A camera housing needs a foot that slides into a base on a helmet or board and lets the housing tilt. Sizes are in mm from the sole, under the pivot axis.

- Base: rails 25.5 long, lips 25 apart over a channel 30.4 wide, for flanges 3.3 thick; a middle ridge up to 4.5 wide and 3 high.
- It locks by itself, holds a 70 N pull along the rails, and is freed by fingers with 20 N a side at most.
- Pivot axis crosswise, 13.5 up. The housing's two fingers are 3 thick, centred 3.1 each side of the middle, with end radius 7.5.
- An M5 thumbscrew, 11.6 across, seats 7.55 from the middle; its thread ends 13.25 beyond the middle in a cap nut (8 across flats, hexagon 4 thick) that mustn't turn.
- Tilt 75° in all. The housing's underside is 8 above the axis over the pivot's fingers, at least 6 elsewhere, and reaches 15 forward; its hinge bar lies 10.7 behind and 3.5 above, with radius 2.6 from 12 outward on each side of the middle and a bare pin, radius 1, between.
- Salt water; 200,000 a year.

The foot has to spring, clamp and slide, and at this volume one injection moulding in polycarbonate does all three. It is drawn up from the sole, with slides for the pivot hole and nut pocket.

Flanges 30 wide run in the channel. The rails are held between the nose and two barbs, 25.5 apart. The barbs are 32.6 across, so each catches 1.1 behind the rails. Their arms are 1.9 thick at the root and 22.3 long. I estimate 11 N a side to free them, at 55 MPa, which is close to yield. So a tongue stands 1.4 inside the arms and stops them soon after release.

Three fingers, 3 thick at a pitch of 6.2, leave 3.2 slots for the housing's two. The nut sits in a hexagon pocket 8.1 across flats, where three ribs overlap it by 0.1 and grip it. A slot below drains the pocket. Nose and deck are hollow underneath to keep the walls even, and a 5 wide groove clears the base's ridge.

CAD program (CadQuery, mm):

```python
"""Buckle."""

from math import acos, atan2, cos, hypot, radians, sin, tan
import cadquery as cq

DRAFT, FINE_DRAFT = 1, 0.5
PLAY = 0.2  # between moulded faces that move
PIVOT_Z, PIVOT_HOLE = 13.5, 5.5
FINGER_R, FINGER_T, FINGER_PITCH = 7.5, 3, 6.2
STACK_Y = FINGER_PITCH + FINGER_T / 2
NOSE_X, NOSE_BACK, NOSE_W, NOSE_H, NOSE_CROWN = -17.3, -8, 33, 9.3, 60
RAIL_W, RAIL_H, RAIL_PADS, RAIL_END, DECK_W, DECK_H = 30, 3.3, (-5.3, 3.3), 7, 24.6, 5.6  # widths
RELIEF_X, RELIEF_L, RELIEF_H, RELIEF_DEPTH = -7.5, 3.2, 3.5, 0.6  # depth
ARM_ROOT, ARM_BEND, ARM_BELLY, ARM_TIP, ARM_H, TIP_H = 6, 15, 22, 28.3, 8.8, 6.8
ARM_T, ARM_TOE, ARM_FLARE, ARM_BAND = 1.9, 0.3, 1.1, 0.6  # above the band, an arm is wider than the deck only between barb and tip
BARB_X, BARB_W, BARB_RAKE, BARB_CURVE, TONGUE_X, GUIDE_W = 17.5, 32.6, 0.3, 25, 21.5, 5  # the barbs catch 1.1 behind the rails
ARM_SLIT = 1.4
NUT_AF, NUT_H, NUT_BOSS_R, NUT_SLOT_W, NUT_SLOT_Z = 8, 4, 5.7, 4.8, 7
NUT_PLAY, NUT_RIB_R, NUT_CRUSH = 0.1, 0.5, 0.1
NUT_Y = NUT_H - DECK_W / 2
KNOB_Y = STACK_Y - 0.15  # the knob's flat seat
KNOB_D = 11.6


def eye(centre, radius, start, end):
    """Side view of a lug, as a bar across the part: from start, round the centre counter-clockwise, to end."""
    touch = []
    for foot, way in ((start, 1), (end, -1)):
        dx, dz = foot[0] - centre[0], foot[1] - centre[1]
        angle = atan2(dz, dx) + way * acos(radius / hypot(dx, dz))
        touch.append((centre[0] + radius * cos(angle), centre[1] + radius * sin(angle)))
    return (
        cq.Workplane("XZ")
        .moveTo(*start)
        .lineTo(*touch[0])
        .threePointArc((centre[0], centre[1] + radius), touch[1])
        .lineTo(*end)
        .close()
        .extrude(NOSE_W, both=True)
    )


def blade(bar, y, thickness, neutral_z):
    """A slice of the bar at y, thinning upwards by the fine draft; it has its thickness at neutral_z."""
    top = PIVOT_Z + FINGER_R + 1
    foot_half = thickness / 2 + neutral_z * tan(radians(FINE_DRAFT))
    top_half = thickness / 2 - (top - neutral_z) * tan(radians(FINE_DRAFT))
    wedge = (
        cq.Workplane("YZ")
        .polyline([(y - foot_half, 0), (y + foot_half, 0), (y + top_half, top), (y - top_half, top)])
        .close()
        .extrude(NOSE_W, both=True)
    )
    return bar.intersect(wedge)


def nose(inset):
    """The buckle's crowned nose; with an inset, the hollow under it."""
    axis_z = NOSE_H - NOSE_CROWN
    dome = (
        cq.Workplane("XZ")
        .moveTo(NOSE_X - 0.5 + inset, 1.2 - inset)
        .radiusArc((NOSE_BACK + 0.5, NOSE_H - inset), 14)
        .lineTo(NOSE_BACK + 0.5, -10)
        .lineTo(NOSE_X - 0.5 + inset, -10)
        .close()
        .revolve(360, (0, axis_z), (1, axis_z))
    )
    length = NOSE_BACK - NOSE_X - 2 * inset
    plan = cq.Sketch().rect(length, NOSE_W - 2 * inset).vertices("<X").fillet(8.5 - 2 * inset)
    block = (
        cq.Workplane("XY")
        .placeSketch(plan)
        .extrude(NOSE_H + 1, taper=DRAFT)
        .translate((NOSE_X + inset + length / 2, 0, 0))
    )
    return dome.intersect(block)


def trough_pair(x, y, length, width):
    """Two drafted hollows with rounded corners, from x on, centred on y and -y."""
    return (
        cq.Workplane("XY")
        .placeSketch(cq.Sketch().rect(length, width).vertices().fillet(1))
        .extrude(RAIL_H + PLAY, taper=DRAFT)
        .translate((x + length / 2, y, 0))
        .mirror("XZ", (0, 0, 0), union=True)
    )


def buckle_coring():
    """The hollows under nose, deck and tongue, and the groove for the base's guide ridge."""
    length = ARM_TIP - NOSE_BACK
    groove = (
        cq.Workplane("XY")
        .rect(length, GUIDE_W)
        .extrude(RAIL_H + PLAY, taper=DRAFT)
        .translate((NOSE_BACK + 0.5 + length / 2, 0, 0))
    )
    return (
        groove
        .union(trough_pair(NOSE_BACK + 0.5, RAIL_W / 4, ARM_ROOT - NOSE_BACK - 2.5, 6))
        .union(trough_pair(0, (GUIDE_W + 6) / 2, TONGUE_X - 2, 3))
        .union(nose(2))
    )


def nut_pocket():
    """Three crush ribs grip the nut's flats; a slot below drains it."""
    slot_h = PIVOT_Z - NUT_SLOT_Z
    plane = cq.Workplane("XZ", origin=(0, NUT_Y, PIVOT_Z))
    ribs = plane.polarArray(NUT_AF / 2 - NUT_CRUSH + NUT_RIB_R, 90, 360, 3).circle(NUT_RIB_R).extrude(NOSE_W)
    return (
        plane.polygon(6, (NUT_AF + NUT_PLAY) / cos(radians(30)))
        .extrude(NOSE_W)
        .union(plane.moveTo(0, -slot_h / 2).rect(NUT_SLOT_W, slot_h).extrude(NOSE_W))
        .cut(ribs)
    )


def relief(side):
    """The shallow recess in the deck's flank, behind the nose."""
    return (
        cq.Workplane("XZ", origin=(RELIEF_X, side * (DECK_W / 2 - RELIEF_DEPTH), RAIL_H))
        .rect(RELIEF_L, RELIEF_H, centered=False)
        .extrude(-side * NOSE_W)
    )


side, inner, band_y, rail = DECK_W / 2, DECK_W / 2 - ARM_T, DECK_W / 2 + ARM_BAND, RAIL_W / 2
finger = eye((0, PIVOT_Z), FINGER_R, (FINGER_R + 0.15, DECK_H - 1), (-FINGER_R - 3.5, DECK_H - 0.5))
nut_boss = eye((0, PIVOT_Z), NUT_BOSS_R, (NUT_BOSS_R + 0.15, DECK_H - 1), (-NUT_BOSS_R - 0.15, DECK_H - 1))

# Spring arms, cut to their side view
arm = [(0, inner), (BARB_X, inner), (ARM_BELLY, inner + ARM_FLARE), (ARM_TIP, inner), (ARM_TIP, side - ARM_TOE),
       (ARM_BELLY, side + ARM_FLARE), (BARB_X, side), (ARM_BEND, side - ARM_TOE), (ARM_ROOT, side), (0, side)]
plan = (
    cq.Sketch()
    .face(cq.Wire.makePolygon([cq.Vector(*p) for p in arm], close=True))
    .vertices(">>X[-2]")
    .fillet(8)
    .reset()
    .vertices(">X")
    .fillet(0.6)
)
arm_view = (
    cq.Workplane("XZ")
    .moveTo(ARM_BEND + 8, TIP_H)
    .spline([(FINGER_R, ARM_H)], tangents=[(-1, 0), (-1, 0)], includeCurrent=True)
    .tangentArcPoint((NUT_BOSS_R, ARM_H + 1.2), relative=False)
    .lineTo(NUT_BOSS_R - 0.5, ARM_H + 1.2)
    .lineTo(1, DECK_H - 1)
    .lineTo(1, 0)
    .lineTo(ARM_TIP + 1, 0)
    .lineTo(ARM_TIP + 1, TIP_H)
    .close()
    .extrude(NOSE_W, both=True)
)
buckle = cq.Workplane("XY").placeSketch(plan).extrude(ARM_H + 2, taper=FINE_DRAFT).intersect(arm_view)

# Rail flange with its two pads, the band along the arm, and the barb with its curved ramp
outline = (
    cq.Workplane("XY")
    .moveTo(ARM_TIP, band_y)
    .radiusArc((BARB_X, BARB_W / 2), -BARB_CURVE)
    .lineTo(BARB_X + BARB_RAKE, rail - 0.8)
    .lineTo(ARM_BEND, band_y)
    .lineTo(RAIL_END - 0.7, side + 0.1)
    .lineTo(RAIL_END - 1.7, rail)
    .lineTo(RAIL_PADS[1], rail)
    .lineTo(RAIL_PADS[1] - 0.5, rail - 0.3)
    .lineTo(RAIL_PADS[0] + 0.5, rail - 0.3)
    .lineTo(RAIL_PADS[0], rail)
    .lineTo(NOSE_BACK - 1, rail)
    .lineTo(NOSE_BACK - 1, side - 1)
    .lineTo(BARB_X, side - 1)
    .lineTo(ARM_BELLY, side)
    .lineTo(ARM_TIP, side - 1)
    .close()
)
bends = outline.vertices(cq.selectors.BoxSelector((RAIL_END - 1, 0, -1), (ARM_BEND + 0.1, NOSE_W, 1))).vals()
sole = outline.val().fillet2D(2, bends)
buckle = buckle.union(cq.Workplane(obj=sole).toPending().extrude(RAIL_H, taper=FINE_DRAFT))
buckle = buckle.mirror("XZ", (0, 0, 0), union=True)

# Deck, and the guide tongue that stops the arms
waist = inner - ARM_SLIT
edge = [(TONGUE_X, waist), (ARM_ROOT, waist), (ARM_ROOT, side), (NOSE_BACK - 1, side)]
edge += [(x, -y) for x, y in reversed(edge)]
deck = (
    cq.Sketch()
    .face(cq.Wire.makePolygon([cq.Vector(*p) for p in edge], close=True))
    .vertices(">X")
    .fillet(1)
)
buckle = buckle.union(cq.Workplane("XY").placeSketch(deck).extrude(DECK_H, taper=FINE_DRAFT))
buckle = buckle.edges(
    cq.selectors.BoxSelector((ARM_ROOT - 0.1, -side, DECK_H / 2 - 0.1), (ARM_ROOT + 0.1, side, DECK_H / 2 + 0.1))
).fillet(0.6)
buckle = buckle.union(nose(0))

# Fingers, and the boss that holds the nut
for y in (-FINGER_PITCH, 0, FINGER_PITCH):
    buckle = buckle.union(blade(finger, y, FINGER_T, PIVOT_Z))
buckle = buckle.union(blade(nut_boss, -(side + FINGER_PITCH) / 2, side - FINGER_PITCH, 0))
pivot = cq.Workplane("XZ", origin=(0, 0, PIVOT_Z)).circle(PIVOT_HOLE / 2).extrude(NOSE_W / 2, both=True)
knob_seat = cq.Workplane("XZ", origin=(0, KNOB_Y, PIVOT_Z)).circle(KNOB_D / 2).extrude(-1)
for tool in (pivot, knob_seat, nut_pocket(), relief(-1), relief(1), buckle_coring()):
    buckle = buckle.cut(tool)

result = buckle
```
